- Job: the foot of a robot arm. It carries the first joint and lets the supply cable in.
- Datum: centre of the underside, z up.
- Below: a plate 200 mm square, with four M8 threads on a 150 mm circle at 45° to the axes and two 6 mm dowels on the same circle at 0° and 180°.
- Above, at z = 48.5: the joint's flange, with a 90 mm spigot 6 mm long, eight M4 screws on a 100 mm circle 15° either side of each axis, and a radial M3 locating screw at 180°, 3.8 mm below the face.
- On the +y side: a socket block standing at z = 20, hollowed to fit a 121 mm cylinder. It has two M4 screws at x = ±14, y = 70 and an 18.5 mm cable way at z = 33.
- Inside: an M3 pillar for a cable clip at (8, 28).
- Loads: 207 N m tipping and 207 N m twisting.
- Indoors, dust and splashes. 2,000 a year.

Every main interface is round and on one axis, so I turn the base from 6061 bar and mill and drill the rest. Black anodising protects it.

The flange is 172 mm across, which fits the plate, and 20 mm thick, which puts its top at the socket block's level. Open pockets 20 mm wide seat the M8 heads at z = 12, so the heads end flush with the flange. The 207 N m can tip the base over its rim in any direction. The worst is towards a bolt: the far bolt, 75 + 86 = 161 mm from the rim, then takes at most 207,000 / 161 = 1,286 N, even if it holds alone, which is little for M8.

The neck is 121 mm across to match the block. Its cable hole is 16 mm, which is 1.25 mm inside the block's 18.5 mm way all round, so a block that sits slightly off doesn't cover it. An 80 mm room inside leaves a wall of 20.5 mm, enough for the M4 threads round the 90 mm bore. That bore is 6.5 mm deep, so the 6 mm spigot never bottoms. The 12 mm floor takes the pillar's blind thread without opening the underside. The dowel holes go right through and have 0.03 mm of play, so the base lifts off its dowels.

The part in CadQuery (millimetres):

```python
"""Base."""

import math
import cadquery as cq

SHOULDER_HEIGHT = 122  # mounting face to J2
SHOULDER_OFFSET = 140.5  # J1 to the upper arm
PITCH = {3: 0.5, 4: 0.7, 5: 0.8, 6: 1, 8: 1.25}
CLEAR = {3: 3.4, 4: 4.5, 5: 5.5, 6: 6.6, 8: 9}
LEAD_IN = 0.4  # chamfer on bores, spigots and shaft ends
PORT = 67  # face of the side port
M = 4  # thread of coupling, reducer and plate screws
COUPLE_R = 50
COUPLE_ANGLES = tuple(90 * k + s for k in range(4) for s in (15, 75))
SPIGOT = 45
LOCATING_SEAT = 55.5  # radius under its head
SPIGOT_LENGTH = 6
LOCATING_DEPTH, LOCATING_FACE = 3.8, 5.5  # locating screw behind the port's face; its spot face starts so far above the seat
STANDOFF_STUD = 6
BASE_R, BASE_FLANGE, BASE_NECK = 86, 20, 60.5  # the neck stands proud of the seam band
BASE_MARK = (270, 84.5, 3)  # index notch in the flange's rim: angle, radius of the bottom, width
BASE_MARK_H = 12
BASE_BOLT_R, BASE_BOLT_ANGLES, BASE_BOLT_SEAT, BASE_BOLT_POCKET = 75, (45, 135, 225, 315), 12, 20
BASE_DOWEL_ANGLES = (0, 180)
DOWEL = 6
BASE_ROOM, BASE_FLOOR, BASE_POST = 40, 12, (8, 28)
BLOCK_SCREWS = ((14, 70), (-14, 70))
SOCKET_Z = 33
BASE_WAY = 16

BASE_H = SHOULDER_HEIGHT + PORT - SHOULDER_OFFSET
PORT_THREAD = 8.5
PORT_DEPTH = SPIGOT_LENGTH + 0.5
BLOCK_THREAD = 10.5


def polar(r, *angles):
    return [(r * math.cos(math.radians(a)), r * math.sin(math.radians(a))) for a in angles]


def level(z):
    return cq.Workplane("XY", origin=(0, 0, z))


def tap(body, z, points, m, depth):
    """Blind threads; the core hole goes three pitches deeper."""
    return (
        body.copyWorkplane(level(z))
        .pushPoints(points)
        .cboreHole(m - PITCH[m], m, depth, depth + 3 * PITCH[m])
    )


def port_holes(body):
    """The female half of a coupling: eight threads, and the locating screw's thread with its spot face."""
    body = tap(body, BASE_H, polar(COUPLE_R, *COUPLE_ANGLES), M, PORT_THREAD)
    side = cq.Workplane("ZY", origin=(-LOCATING_SEAT - LOCATING_FACE, 0, BASE_H - LOCATING_DEPTH))
    return (
        body.copyWorkplane(side)
        .pushPoints([(0, 0)])
        .cboreHole(3, 6, LOCATING_FACE, LOCATING_FACE + LOCATING_SEAT - SPIGOT + 1)
    )


def edge_notches(plane, *notches):
    """Round-ended notches (angle, radius of the bottom, width) in the rim of a disc."""
    for angle, bottom, width in notches:
        plane = plane.pushPoints(polar(bottom + 30, angle)).slot2D(60, width, angle)
    return plane


def base_pockets():
    return [(a, BASE_BOLT_R - BASE_BOLT_POCKET / 2, BASE_BOLT_POCKET) for a in BASE_BOLT_ANGLES]


def make_base():
    # flange and neck
    base = (
        cq.Workplane("XY")
        .circle(BASE_R)
        .extrude(BASE_FLANGE)
        .faces("<Z").edges().chamfer(0.5)
        .faces(">Z").edges().chamfer(1)
        .faces(">Z").workplane()
        .circle(BASE_NECK)
        .extrude(BASE_H - BASE_FLANGE)
        .faces(">Z").edges().chamfer(0.3)
    )
    # port and the room under it
    base = (
        base.faces(">Z").workplane()
        .hole(2 * SPIGOT, PORT_DEPTH)
        .faces(">Z").edges(cq.selectors.RadiusNthSelector(0)).chamfer(LEAD_IN)
        .faces(">Z").workplane()
        .hole(2 * BASE_ROOM, BASE_H - BASE_FLOOR)
    )
    base = port_holes(base)
    base = base.cut(edge_notches(level(BASE_BOLT_SEAT), *base_pockets()).extrude(BASE_FLANGE - BASE_BOLT_SEAT))
    base = base.cut(edge_notches(level(0), BASE_MARK).extrude(BASE_MARK_H))
    base = (
        base.copyWorkplane(level(BASE_FLANGE))
        .pushPoints(polar(BASE_BOLT_R, *BASE_BOLT_ANGLES))
        .hole(CLEAR[8], BASE_FLANGE)
        .copyWorkplane(level(BASE_FLANGE))
        .pushPoints(polar(BASE_BOLT_R, *BASE_DOWEL_ANGLES))
        .hole(DOWEL + 0.03, BASE_FLANGE)
    )
    base = tap(base, BASE_FLOOR, [BASE_POST], 3, STANDOFF_STUD + 1)  # post for the cable clip
    base = tap(base, BASE_FLANGE, BLOCK_SCREWS, 4, BLOCK_THREAD)
    way = (
        cq.Workplane("XZ", origin=(0, BASE_NECK, SOCKET_Z))
        .circle(BASE_WAY / 2)
        .extrude(BASE_NECK - BASE_ROOM + 2)
    )
    return base.cut(way)


result = make_base()
```
